The welded frame of our tracked slope mower needs its front closed by a blunt point, made of two equal members. Take the point of the nose, on the machine's centre line, as datum. From there the frame's front face runs straight back on each side to a corner 412 mm out and 53 mm behind. At each corner the member meets a side rail, 40 × 40 mm outside, whose centre line runs fore and aft 392 mm from the middle. Tops are level, because a sheet nose is welded upright on them.

Worst load: the tracks push the point against a stump with 3.5 kN. The frame lives in wet grass. We need 600 members a year.

The member continues the side rail round the corner, so I use the same 40 × 40 mm outside. Faces then meet flush, and the sheet nose gets a flat top to stand on.

For the wall I treat the nose as one straight beam, 784 mm between the rails: 3.5 kN × 0.784 / 4 = 686 N m. A 2.5 mm wall with 4 mm corners has a section modulus of about 4.2 cm³, so 163 MPa against 235 for S235. The welded ends and the shallow arch bring the real stress lower.

It is sawn from hollow section, 395 mm along its centre line. Mitres of 41.35 degrees at the rail and 7.3 degrees in the middle need no caps and put weld all round. They don't shut the tube off, though: its hollow runs on into the side rails, which are open at the rear. Each rail's rear end needs a plastic plug after painting to keep the wet out. The section is symmetrical, so the same piece turned over serves the other side.

CAD program (build123d, mm):

```python
"""Nose tube, along x from the side rail to the machine's middle; +y faces forward.

The origin is where its centre line meets the side rail's, not the point of the nose.
"""

from math import atan2, cos, degrees, radians, sin, tan
from build123d import *

Y = Vector(0, 1, 0)
CUT = Mode.SUBTRACT
RAIL, POST = 40, 30
RAIL_TUBE, POST_TUBE = (RAIL, RAIL, 2.5, 4), (POST, POST, 2.5, 4)
HALF = 412  # middle to the frame's outer face
RAIL_TOP = 345
NOSE_Y, RIDGE_Y, TAIL_Y, RIDGE_Z = -367, 204, 773, 675
HOOD_SLOPE, LID_SLOPE, NOSE_SWEEP = 13.3, 9.7, 7.3
DRIVE_GAP = (365, 532)  # the rails stop either side of the gearbox
SUB_RAIL_Y = -125
MID_POST_Y = 297
LEG_LEAN, LEG_DROP = 45, 126
TRACK_X = 513
LOWER_BEAM, UPPER_BEAM, GUIDE_TUBE, SLIDER = (60, RAIL, 3, 5), (RAIL, RAIL, 3, 5), (RAIL, RAIL, 3, 5), (POST, POST, 3, 5)
LOWER_BEAM_Y, UPPER_BEAM_Y, GUIDE_TUBE_Y, SLIDER_Y = (-258, 400), (216, 690), (-140, -20), (-345, -9)
ACTUATOR_ARM_L = 86


def polar(length, angle):
    return Vector(length * cos(radians(angle)), length * sin(radians(angle)))


def left_of(way):
    return Vector(-way.Y, way.X)


def shifted(points, by):
    """The polyline moved to its left."""
    points = [Vector(p) for p in points]
    normals = [left_of((b - a).normalized()) for a, b in zip(points, points[1:])]
    corners = [normals[0], *((a + b) / (1 + a.dot(b)) for a, b in zip(normals, normals[1:])), normals[-1]]
    return [p + corner * by for p, corner in zip(points, corners)]


def mitred(points, first=0, last=0):
    """Tubes along a centre line, mitred where they meet: the start, direction and (length, mitre, mitre) of each."""
    points = [Vector(p) for p in points]
    ways = [b - a for a, b in zip(points, points[1:])]
    halves = [degrees(atan2(a.cross(b).Z, a.dot(b))) / 2 for a, b in zip(ways, ways[1:])]
    return [(p, way.normalized(), (way.length, m0, m1)) for p, way, m0, m1 in zip(points, ways, [first, *halves], [*(-h for h in halves), last])]


def roof_z(y):
    return RIDGE_Z - abs(y - RIDGE_Y) * tan(radians(HOOD_SLOPE if y < RIDGE_Y else LID_SLOPE))


NOSE_TIP = NOSE_Y - HALF * tan(radians(NOSE_SWEEP))
SIDE_RAIL, NOSE_TUBE = mitred(shifted([(HALF, DRIVE_GAP[0]), (HALF, NOSE_Y), (0, NOSE_TIP), (-HALF, NOSE_Y)], -RAIL / 2))[:2]
FRONT_POST, HOOD_RAIL, LID_RAIL, REAR_POST = mitred(shifted([(NOSE_Y, RAIL_TOP), *((y, roof_z(y)) for y in (NOSE_Y, RIDGE_Y, TAIL_Y)), (TAIL_Y, RAIL_TOP)], -POST / 2))
LEG_REACH = TRACK_X - RAIL - HALF
LEG_KNEE = Vector(HALF + LEG_REACH, -RAIL / 2 / cos(radians(LEG_LEAN)) - LEG_REACH * tan(radians(LEG_LEAN)))
THIGH, SHIN = mitred([(HALF, -RAIL / 2 / cos(radians(LEG_LEAN))), LEG_KNEE, LEG_KNEE - Y * LEG_DROP], -LEG_LEAN)
TUBES = {  # section, and length with the two mitres
    "side_rail": (RAIL_TUBE, SIDE_RAIL[2]),
    "nose_tube": (RAIL_TUBE, NOSE_TUBE[2]),
    "sub_rail": (RAIL_TUBE, (DRIVE_GAP[0] - SUB_RAIL_Y, 0, 0)),
    "rear_rail": (RAIL_TUBE, (TAIL_Y - DRIVE_GAP[1], 0, 0)),
    "cross_tube": (RAIL_TUBE, (2 * (HALF - RAIL), 0, 0)),
    "leg_brace": (RAIL_TUBE, THIGH[2]),
    "leg_upright": (RAIL_TUBE, SHIN[2]),
    "front_post": (POST_TUBE, FRONT_POST[2]),
    "hood_rail": (POST_TUBE, HOOD_RAIL[2]),
    "lid_rail": (POST_TUBE, LID_RAIL[2]),
    "rear_post": (POST_TUBE, REAR_POST[2]),
    "mid_post": (POST_TUBE, (roof_z(MID_POST_Y) - POST / cos(radians(LID_SLOPE)) - RAIL_TOP, 0, LID_SLOPE)),
    "roof_tube": (POST_TUBE, (2 * (HALF - POST), 0, 0)),
    "actuator_arm": (POST_TUBE, (ACTUATOR_ARM_L, 0, 0)),
    "lower_beam": (LOWER_BEAM, (LOWER_BEAM_Y[1] - LOWER_BEAM_Y[0], 0, 0)),
    "upper_beam": (UPPER_BEAM, (UPPER_BEAM_Y[1] - UPPER_BEAM_Y[0], 0, 0)),
    "slider_guide": (GUIDE_TUBE, (GUIDE_TUBE_Y[1] - GUIDE_TUBE_Y[0], 0, 0)),
    "idler_slider": (SLIDER, (SLIDER_Y[1] - SLIDER_Y[0], 0, 0)),
}
name = "nose_tube"

(width, height, wall, radius), (length, first, last) = TUBES[name]
with BuildPart() as piece:
    with BuildSketch(Plane.YZ.offset(-width)):
        RectangleRounded(width, height, radius)
        RectangleRounded(width - 2 * wall, height - 2 * wall, radius - wall, mode=CUT)
    extrude(amount=length + 2 * width)
    split(bisect_by=Plane((0, 0, 0), z_dir=polar(1, -first)), keep=Keep.TOP)
    split(bisect_by=Plane((length, 0, 0), z_dir=polar(1, -last)), keep=Keep.BOTTOM)

result = piece.part
```
